Design the outer of two nested levers on a corkscrew. It props the handle on the bottle's lip for the first lift, and also lifts crown caps.

From the rivet's centre, x toward the lip, y toward the outer back, z from mid-plane, mm:
- Turns on 4 mm journals, from z = 4.3 to 5.8 on each side.
- The inner lever's arms have outer faces at z = ±5.9 and a lower edge at y = −2.2. From x = 38.2 they widen into a foot, whose back starts at x = 43.7 with its inside at y = 8.4.
- At rest a spring pushes this lever outward, and it must stop against that foot. Pushed 5° inward, its back must land on tabs that run from x = 30.9 to 33.9 and reach y = 4.25.
- Then its step, 37 from the rivet, takes 350 N and stands 3 mm proud of the inner lever.
- Caps: 29 to 32 across the skirt, 6 high.
- 17 wide at most; 100,000 a year.

The lever has to wrap round its neighbour and push on two points of the lip, which makes it a channel. A progressive die folds it from 1.2 mm stainless 420, hardened to 42 HRC so that the cap hook keeps its edge. It is 14.8 mm wide, which leaves 0.3 mm beside the inner arms.

The walls end in slanted steps 37.2 mm from the rivet, short of the inner lever's foot. At rest they are level with its arms; 5° brings them 3.2 mm inward. A tongue runs on from the back to x = 46.4 and rests under the foot's back, which is the outward stop. The back's inside is at y = 7.2, so it meets the tabs at 5°.

Toward the rivet the walls step in by 1.75 mm to their ears, which have 4.2 mm holes. At that bend the wall is 1.2 mm off the load's line: 175 N gives about 120 MPa of bending.

The back's near end is the hook, and the ears lean on the cap's top. Its reach under a tightly crimped cap is to be tried.

The model, in FreeCAD:

```python
"""Short lever."""

from math import cos, radians, sin, tan
import FreeCAD as App
import Part
from FreeCAD import Vector

LINER_T = 1.5
CORE_T = 2
STACK = CORE_T / 2 + LINER_T
PLAY = 0.1
SHEET, BEND_R, LEVER_W, ARM_TOP = 1.2, 1.8, 14.8, 2.4
SIDE_PLAY = 0.3  # between the two levers
WASHER_GAP = 0.6
BUSH_D = 4
BUSH_L = SHEET + SIDE_PLAY
OUTER_EAR_HOLE = BUSH_D + 2 * PLAY
WALL_Z = (LEVER_W - SHEET) / 2  # middle planes of walls and ears
SHOULDER_Z = STACK + WASHER_GAP + SHEET
OUTER_EAR_Z = SHOULDER_Z + BUSH_L / 2
BACK_HALF = LEVER_W / 2 - SHEET - BEND_R
SHORT_FOLD = 5.4  # where the wall turns into the back
SHORT_CRANKS = [(6.5, OUTER_EAR_Z), (12.4, WALL_Z)]  # (x, z) of each bend in a wall
SHORT_ENDS = [(13.2, 35.7), (13.3, 35.5), (12.6, 35.4), (11.4, 35.4)]  # the near end hooks under a 26 mm crown cap
EAR = [(0.5, 4.9, 5), (-5, 4.3, 4.2), (-4.4, -5, 4.4), (8, -3.8, 20), (15, -2.6, 20)]
THROAT = (6.2, ARM_TOP, 6)
SHORT_WALL = [(SHORT_ENDS[0][0], SHORT_FOLD, 0), (11.5, 3.1, 3), THROAT, *EAR, (37.8, -2.3, 0.8), (SHORT_ENDS[0][1], SHORT_FOLD, 0)]
TONGUE_Y = SHORT_FOLD + BEND_R + SHEET / 2  # the tongue guards the neck, and rests under the long lever's back
TONGUE_KINKS = [(36.3, TONGUE_Y), (39.2, TONGUE_Y + 1.8), (42.8, TONGUE_Y)]
TONGUE = [(SHORT_ENDS[-1][1], 4.1, 0), (40, 4.1, 4), (46.4, 2.8, 1.6)]  # half of it, (x, z, radius)

ORIGIN = Vector(0, 0, 0)


def rounded_wire(corners):
    """Lines from the first corner to the last, with an arc at each (x, y, radius) between them."""
    points = [Vector(x, y, 0) for x, y, radius in corners]
    edges = []
    start = points[0]
    for i in range(1, len(points) - 1):
        corner, radius = points[i], corners[i][2]
        if not radius:
            edges.append(Part.LineSegment(start, corner).toShape())
            start = corner
            continue
        back = (points[i - 1] - corner).normalize()
        ahead = (points[i + 1] - corner).normalize()
        half_angle = back.getAngle(ahead) / 2
        reach = radius / tan(half_angle)
        arc_start = corner + back * reach
        arc_end = corner + ahead * reach
        arc_middle = corner + (back + ahead).normalize() * (radius / sin(half_angle) - radius)
        edges.append(Part.LineSegment(start, arc_start).toShape())
        edges.append(Part.Arc(arc_start, arc_middle, arc_end).toShape())
        start = arc_end
    edges.append(Part.LineSegment(start, points[-1]).toShape())
    return Part.Wire(edges)


def profile(corners):
    return Part.Face(rounded_wire(corners + corners[:1]))


def bent_strip(bends):
    """The edge view of a sheet that runs along x through the given bends."""
    points = [(-10, bends[0][1]), *bends, (70, bends[-1][1])]
    middle = rounded_wire([(x, y, BEND_R + SHEET / 2) for x, y in points])
    return Part.Face(middle.makeOffset2D(SHEET / 2).Wires[0])


def upright(face):
    """Turn a face from the XY plane into the XZ plane."""
    return face.rotated(ORIGIN, Vector(1, 0, 0), 90)


def channel(wall, cranks, ends, fold, hole):
    """A back with two folds and two cranked walls."""
    outline = profile(wall).extrude(Vector(0, 0, LEVER_W))
    outline = outline.cut(Part.makeCylinder(hole / 2, LEVER_W))
    strip = upright(bent_strip(cranks)).translated(Vector(0, -LEVER_W, 0))
    part = strip.extrude(Vector(0, 2 * LEVER_W, 0)).common(outline)

    sections = []
    for i, (x0, x1) in enumerate(ends):
        turn = radians(90 * i / (len(ends) - 1))
        outward = Vector(0, sin(turn), cos(turn))
        inner = Vector(0, fold, BACK_HALF) + outward * BEND_R
        outer = inner + outward * SHEET
        along0, along1 = Vector(x0, 0, 0), Vector(x1, 0, 0)
        sections.append(Part.makePolygon([inner + along0, inner + along1, outer + along1, outer + along0, inner + along0]))
    bend = Part.makeLoft(sections, True, False, False, 8)

    x0, x1 = ends[-1]
    back = Part.makeBox(x1 - x0, SHEET, BACK_HALF, Vector(x0, fold + BEND_R, 0))
    half = part.fuse([bend, back])
    return half.fuse(half.mirror(ORIGIN, Vector(0, 0, 1)))


tongue_outline = upright(profile(TONGUE + [(x, -z, r) for x, z, r in TONGUE[::-1]])).extrude(Vector(0, LEVER_W, 0))
tongue = (
    bent_strip(TONGUE_KINKS)
    .translated(Vector(0, 0, -BACK_HALF))
    .extrude(Vector(0, 0, 2 * BACK_HALF))
    .common(tongue_outline)
)
part = tongue.fuse(channel(SHORT_WALL, SHORT_CRANKS, SHORT_ENDS, SHORT_FOLD, OUTER_EAR_HOLE)).removeSplitter()

result = part
Part.show(result)
```
